Design the piece that joins a rotating copper tube to its drive spindle. All distances are from the spindle face.

The spindle has a pilot for a 125 mm bore and an O-ring in its face. Six M8 screws on a 156 mm circle enter from the tube's side, with 15 mm washers, and pull 11 kN each. At 163 mm the piece is joined for life to the tube's stub, 138 mm outside and 125 mm bore, of oxygen-free copper. The two are remelted together, unsorted.

A shield allows 180 mm diameter up to 30 mm and 140 mm beyond that.

At the spindle face it carries 990 N m of bending, turning at 10 rpm, plus 8.6 kN of pull from water at 6 bar inside against vacuum outside. The cathode current also crosses that face. Yearly need: 400.

Remelting with the tube settles the metal: oxygen-free copper, which also carries the current. The temper follows from the screws. Under a 15 mm washer with an 8.4 mm hole, 11 kN presses 91 MPa, too much for annealed copper, so the piece is turned from half-hard drawn hollow. The weld is at the far end, 151 mm from the flange's back, so the flange stays hard.

The flange is 12 mm thick and 172 mm across: the washers reach 171 mm and the edge has a 0.5 mm chamfer. The neck continues the stub at 138 mm, inside the shield's 140 mm. Its 6.5 mm wall sees 12 MPa from bending and 3 MPa from water thrust.

Behind the flange the fillet is only 1 mm. It ends at 140 mm diameter, and the washers begin at 141 mm. The face is left plain, since the spindle holds the O-ring.

The part in CadQuery (millimetres):

```python
"""Flanged neck."""

import cadquery as cq

BORE = 125  # 125 tube class: takes the spindle's pilot and the magnet bar
EDGE = 0.5
FLANGE_D = 172
FLANGE_T = 12
FLANGE_CIRCLE = 156
FLANGE_FILLET = 1  # ends 0.5 short of the ISO 7092 washers, 15 across, under the coater's ISO 4762 M8 screws
BOLTS = 6
BOLT_HOLE = 8.4
NECK_D = 138
NECK_L = 175  # flange face to the tube's shoulder, which lies a stub's length beyond this piece
STUB_L = 12  # brings the seam clear of the shoulder; it is welded right through and turned flush
SEAM_Z = NECK_L - STUB_L

flange = cq.Workplane("XY").circle(FLANGE_D / 2).extrude(FLANGE_T).edges("%CIRCLE").chamfer(EDGE)

neck = (
    flange.union(cq.Workplane("XY").circle(NECK_D / 2).extrude(SEAM_Z))
    .edges("%CIRCLE")
    .edges(cq.selectors.RadiusNthSelector(0))
    .edges("<Z")
    .fillet(FLANGE_FILLET)
)

neck = (
    neck.faces(">Z")
    .workplane(origin=(0, 0, 0))
    .hole(BORE)
    .faces("<Z")
    .edges(cq.selectors.RadiusNthSelector(0))
    .chamfer(EDGE)
)

result = (
    neck.faces(">Z")
    .workplane(origin=(0, 0, 0))
    .polarArray(FLANGE_CIRCLE / 2, 0, 360, BOLTS)
    .hole(BOLT_HOLE)
)
```
